Behind a robot's wrist fork, this piece joins the fork to the reducer that rolls the forearm. Distances run forward from the reducer's output face.
- Reducer output: 100 mm across, eight M6 threads on a 60 circle, a 5 mm pin at radius 30.
- Reducer case: its face 6 mm behind the datum, with twelve M5 screw heads on a 132 circle, ending 1 mm behind the datum. The fixed housing's rim, 170 across, is 10 mm behind it. Splash must be kept off this gap. A notch in the rim, 4 mm wide and opposite the reducer's pin, takes the zeroing key.
- Fork: its face at 163, with a spigot 76 across and 4 long, four M8 screws on a 90 circle and a 5 mm pin at radius 48, in line with the reducer's.
- A cable tube with a 31 mm end is pressed into the middle from behind. Two 7 mm cables come out of it and run on to the fork.
- Load: 580 N m of bending, the reducer bearing's rating, and 281 N m of twist.
- Mass here costs torque at every joint behind.
- Make 300 a year.

Light weight and a hollow middle point to an A356 sand casting round one core. It is turned at both ends and drilled on the mill.

The barrel is about 120 mm across with 8 mm walls. At its thinnest its section modulus is about 75,000 mm³, so 580 N m gives under 8 MPa. The wall is set by casting more than by load.

The rear web is 14 mm thick and holds the tube's press fit. A 76 mm bore runs from the front face down to it. That one bore centres the fork and lets the M6 screws in, as their 12 mm washers on a 60 circle span 72. Under each washer 180 MPa on 79 mm² allows 14 kN, if the casting is heat-treated to T6 and the screws are class 12.9; eight screws then hold 8 × 14 × 0.15 × 30 = 504 N m of twist.

Behind the web a 3 mm deep recess centres the piece on the reducer's output, with 0.04 mm of play. The reducer's pin only clocks it, in a slot 7 mm long and 5.04 mm wide that points at the centre. With a round hole without play, the piece wouldn't seat if that hole lay more than about 0.02 mm too far in or out.

At the front the wall thickens to about 21 mm for the M8 threads. A skirt reaches back over the reducer's screw heads to within 2 mm of the housing's rim and sheds splash. A notch in it takes a key for zeroing.

CAD program (CadQuery, mm):

```python
"""Neck. z runs forward from the fixed housing's rim, so the reducer's output face, the brief's datum, is at z = 10."""

import math
import cadquery as cq

FIT = 0.04  # play of a pilot, off the shaft
LEAD = 0.5  # lead-in chamfer
SLOT_TRAVEL = 1  # each way, of a dowel in its slot
STOCK = 3  # machining stock on castings
DRILL_POINT = 140

OUTPUT_4 = 10  # the reducer's output face
OUTPUT_4_DIAMETER = 100
NECK_WEB = 14
TUBE_4_SEAT = 31
NECK_END, NECK_PILOT, NECK_HUB = 173, 76, 7  # front face, bore's diameter, rear end; both places are from the fixed housing's rim
NECK_SKIN = ((0, NECK_HUB - STOCK), (57, NECK_HUB - STOCK), (59, 35, 5), (76, 35, 5), (77.5, 2), (83.5, 2), (84.5, 44, 2), (61.5, 44, 6), (59.5, NECK_END + STOCK), (0, NECK_END + STOCK))
NECK_ROOM = ((0, NECK_HUB - STOCK), (13, NECK_HUB - STOCK), (13, 27), (42, 27, 3), (49, 36, 6), (53, 56, 10), (52, 138, 10), (35, 152, 4), (35, NECK_END + STOCK), (0, NECK_END + STOCK))
NECK_REAR = (
    (0, NECK_HUB - STOCK - 1),
    (60, NECK_HUB - STOCK - 1),
    (60, NECK_HUB),
    (OUTPUT_4_DIAMETER / 2 + LEAD, NECK_HUB),
    (OUTPUT_4_DIAMETER / 2, NECK_HUB + LEAD),
    (OUTPUT_4_DIAMETER / 2, OUTPUT_4),
    (TUBE_4_SEAT / 2 + LEAD, OUTPUT_4),
    (TUBE_4_SEAT / 2, OUTPUT_4 + LEAD),
    (TUBE_4_SEAT / 2, NECK_HUB + NECK_WEB + 3 * STOCK),
    (0, NECK_HUB + NECK_WEB + 3 * STOCK),
)
NECK_FRONT = (
    (0, OUTPUT_4 + NECK_WEB),
    (NECK_PILOT / 2, OUTPUT_4 + NECK_WEB),
    (NECK_PILOT / 2, NECK_END - LEAD),
    (NECK_PILOT / 2 + LEAD, NECK_END),
    (63, NECK_END),
    (63, NECK_END + STOCK + 1),
    (0, NECK_END + STOCK + 1),
)


def outline(corners):
    """A face through the corners; a third number rounds that corner."""
    points = [c[:2] for c in corners]
    sketch = cq.Sketch().polygon(points + points[:1])
    for x, y, radius in (c for c in corners if len(c) > 2):
        sketch = sketch.vertices(cq.selectors.NearestToPointSelector((x, y, 0))).fillet(radius).reset()
    return sketch


def revolved(corners):
    """The corners (radius, station) turned about z."""
    return cq.Workplane("XZ").placeSketch(outline(corners)).revolve(360, (0, 0, 0), (0, 1, 0))


def blind_hole(d, depth, drill, deep):
    """A tapped or reamed hole down from the origin, with the drill's deeper work under it."""
    tip = deep + drill / 2 / math.tan(math.radians(DRILL_POINT / 2))
    return revolved(((0, -tip), (drill / 2, -deep), (drill / 2, -depth), (d / 2, -depth), (d / 2, 0), (0, 0)))


neck_screws = (
    cq.Workplane("XY", origin=(0, 0, OUTPUT_4))
    .polarArray(30, 22.5, 360, 8)
    .circle(6.6 / 2)
    .extrude(NECK_WEB + 1.6)
)
# It points at the pilot: the pilot centres the piece, and the pin only clocks it.
neck_dowel = (
    cq.Workplane("XY", origin=(30, 0, OUTPUT_4))
    .slot2D(5 + 2 * SLOT_TRAVEL, 5 + FIT)
    .extrude(8.5)
)
# in this piece's skirt
zero_notch = cq.Workplane("XY", origin=(-80.5, 0, 1)).slot2D(16, 4).extrude(7)

fork_screw = blind_hole(8, 17, 6.8, 19.5).val()
fork_screws = (
    cq.Workplane("XY", origin=(0, 0, NECK_END))
    .polarArray(45, 45, 360, 4)
    .eachpoint(lambda loc: fork_screw.moved(loc), useLocalCoordinates=True)
)
fork_dowel = blind_hole(5, 8.5, 4.8, 9.5).translate((48, 0, NECK_END))

result = (
    revolved(NECK_SKIN)
    .cut(revolved(NECK_ROOM))
    .cut(revolved(NECK_REAR))
    .cut(neck_screws)
    .cut(neck_dowel)
    .cut(zero_notch)
    .cut(revolved(NECK_FRONT))
    .cut(fork_screws)
    .cut(fork_dowel)
)
```
